- Two of these sit side by side between a servo's plastic case and the metal saddle that holds it, and press the case forward.
- The gap is 3.3 mm nominally. The sheet between saddle and stop varies, and the gap can grow to 4.3 mm; the case must still be pressed then.
- Saddle: 10 mm wide. The smallest has 20.3 mm of flat inside, shared by the two.
- Force wanted: about 27 N from each at the nominal gap; a plastic frame and small nuts carry the reaction.
- They must stay in the saddle while it is brought up from behind.
- Dry room, 10 to 30 °C.
- 120 a year.

The spread of the gap matters more than the force. A stiff pad that fits 3.3 mm would hang loose at 4.3, so I want something thick and soft: firm urethane foam, 5 mm free. It is squeezed by 34 % at the nominal gap and still by 14 % at the widest.

The face is 10 mm, the saddle's full width, by 9 mm. Two of them fill 18 of the 20.3 mm of flat in the smallest saddle, so one size serves all and each pad sits as far out as it can, where it best resists a twisting case. Over 90 mm², 27 N is 0.3 MPa, which suits a firm foam.

The sheet is self-adhesive, so the pads stay put during assembly. They are plain rectangles, cut by laser from one sheet without a die.

The part in FreeCAD (millimetres):

```python
"""Pad. Cut from self-adhesive sheet; drawn at its free thickness, standing on z = 0."""

import FreeCAD as App
import Part
from FreeCAD import Vector

STRAP_W = 10
PAD_L = 9
PAD_T = 5

pad = Part.makeBox(PAD_L, STRAP_W, PAD_T, Vector(-PAD_L / 2, -STRAP_W / 2, 0))

result = pad
Part.show(result)
```
